- Keeps a ball bearing's outer ring in the bore of a gear.
- The ring is Ø52 outside and lies flush with the gear's rear face, which is the datum.
- The gear is bolted on by six M5 cap screws on a 70 mm circle. They enter from this face.
- A Ø43 hub passes through the middle and turns at another speed.
- Another gear's flat face runs 8 mm behind the datum. The M5 heads are 5 mm high.
- Thrust on the ring is small, since the shaft is free to slide. Soft grease.
- 800 a year.

A flat ring under the gear's own screws does the job without extra fasteners. It is laser-cut from 2 mm mild steel, with nothing to machine.

The thickness follows from the 8 mm gap: 2 mm of plate and 5 mm of screw head leave 1 mm to the gear behind. A 3 mm plate would let the heads touch.

The Ø48 bore covers the outer ring by 2 mm all round and clears the turning hub by 2.5 mm. The Ø82 outside reaches 1.75 mm past the screw heads. Six Ø5.5 holes give the M5 screws normal clearance; the ring needs no closer centring.

CAD program (CadQuery, mm):

```python
"""B retainer."""

import cadquery as cq

CLEAR = {3: 3.4, 4: 4.5, 5: 5.5, 6: 6.6, 8: 9, 10: 11, 12: 13.5, 16: 17.5, 20: 22}

RETAINER = 2
B_RETAINER = (48, 82)
R_WHEEL_SCREWS = (70, 6)

bore, outside = B_RETAINER
screw_circle, screw_count = R_WHEEL_SCREWS

result = (
    cq.Workplane("XY")
    .circle(outside / 2)
    .circle(bore / 2)
    .extrude(RETAINER)
    .polarArray(screw_circle / 2, 0, 360, screw_count)
    .circle(CLEAR[5] / 2)
    .cutThruAll()
)
```
